Between a robotic mower's battery and the hatch that closes its bay from below lies a cushion that keeps the pack pushed up into its connector and stops it from rattling in transit. The hatch's inner face, to which the cushion is glued, is the datum: the pack's underside, 41.8 × 59.8 mm with 9 mm corners, is 4 mm above it, and a rib on the hatch leaves 45.8 × 63.8 mm of room. The pack weighs 0.4 kg and can press down with 20 N in a jolt; the bay is dry, and 100,000 cushions are needed a year.

Foam cut from sheet on a steel-rule die is enough for a flat cushion in a dry bay, and needs no mould. The sheet is 6 mm thick, with a self-adhesive back for the hatch. In the 4 mm gap it is squeezed by a third, so it still pushes when pack and hatch are at the short end of their tolerances.

At 38 × 56 mm it stays inside the pack's underside and about 4 mm clear of the hatch's rib, so it can bulge when squeezed and is not caught between the rib and the rim of the bay during closing. The jolt of 20 N over some 2,100 mm² is about 10 kPa, so the foam must be of a grade that pushes back with at least that when squeezed by a third; a softer one lets the pack sink from its connector. The corners are rounded to 6 mm.

CAD program (FreeCAD, mm):

```python
"""Battery pad."""

import FreeCAD as App
import Part
from FreeCAD import Vector

BAY = (44, 62)

grow = -3
BATTERY_PAD, BATTERY_PAD_T = (BAY[0] + 2 * grow, BAY[1] + 2 * grow), 6

seal = Part.makeBox(BATTERY_PAD[0], BATTERY_PAD[1], BATTERY_PAD_T,
                    Vector(-BATTERY_PAD[0] / 2, -BATTERY_PAD[1] / 2, 0))
upright = [e for e in seal.Edges if e.BoundBox.ZLength > BATTERY_PAD_T / 2]
seal = seal.makeFillet(9 + grow, upright)

result = seal
Part.show(result)
```
